Design the eye in the leather flap that locks a jewelry box's lid, taking the centre of the eye as datum. It drops over a fixed boss, 15.6 wide and 8 mm high at its foot, which tapers to 7.8 mm high at the front of the leather. A turning head, 12 x 5 mm, stands on the boss: in line with its width it must pass through the eye, and across it must trap the eye. The head's underside is 3.2 mm in front of the leather. The leather is 2 mm thick, and behind it lies a plate 1.5 mm thick, with two M2 x 5 thread-forming screws 10.8 mm to each side, which clamp the flap. When the box is snatched up, the eye's lower side bears on the boss with 100 N. It is handled daily and in full view, and should look like the other gold-coloured fittings. The run is 20,000 a year.

A visible shape with posts and blind holes, at this volume, suits a small zinc die casting, plated gold. The slot is 17 x 8.4 mm. It drops over the boss with at least 0.2 mm above and below, lets the head through lengthwise, and is lapped by 1.8 mm at each end when the head stands across, or 1.5 at one end once it bears on the boss.

The body is 27 x 17 mm, and 3 mm thick at its raised rim, which leaves 0.2 mm under the head. Below the slot a bar 4.3 mm high carries the 100 N between the posts. The moment is about 345 N·mm and the stress some 60 MPa, well within zinc.

Two 4 mm posts reach 1.8 mm into the 2 mm leather. They stop short of the plate behind, so the screws squeeze the flap and not the metal. Their 1.8 mm holes are cored 3.8 mm deep and stay closed in front. The outer edge is chamfered 1.4 mm and the rim rounded, since fingers and sleeves brush past it.

The model, in CadQuery:

```python
"""Eyelet. Its posts stop short of the back plate, so that the screws squeeze the flap."""

import cadquery as cq

PLIES = 2
FIT = 0.2
EYELET = (27, 17, 3)
EYELET_RIM = (22, 12.4)
SLOT = (17, 8.4)
EYELET_SPAN = 21.6
EYELET_POST = 4
EYELET_PILOT = 1.8
UP = (True, True, False)

width, height, thickness = EYELET
rim = (
    cq.Workplane("XY")
    .box(*EYELET_RIM, thickness, centered=UP)
    .edges("|Z")
    .fillet(2.5)
    .faces(">Z")
    .edges()
    .fillet(0.3)
)
slot = cq.Workplane("XY").box(*SLOT, thickness, centered=UP).edges("|Z").fillet(1.5)
posts = (
    cq.Workplane("XY", origin=(0, 0, FIT - PLIES))
    .rarray(EYELET_SPAN, 1, 2, 1)
    .circle(EYELET_POST / 2)
    .extrude(PLIES - FIT)
)
pilots = (
    cq.Workplane("XY", origin=(0, 0, FIT - PLIES))
    .rarray(EYELET_SPAN, 1, 2, 1)
    .circle(EYELET_PILOT / 2)
    .extrude(3.8)
)

eyelet = (
    cq.Workplane("XY")
    .box(width, height, thickness - 0.4, centered=UP)
    .faces(">Z")
    .edges()
    .chamfer(1.4)
    .union(rim)
    .cut(slot)
    .union(posts)
    .cut(pilots)
)

result = eyelet
```
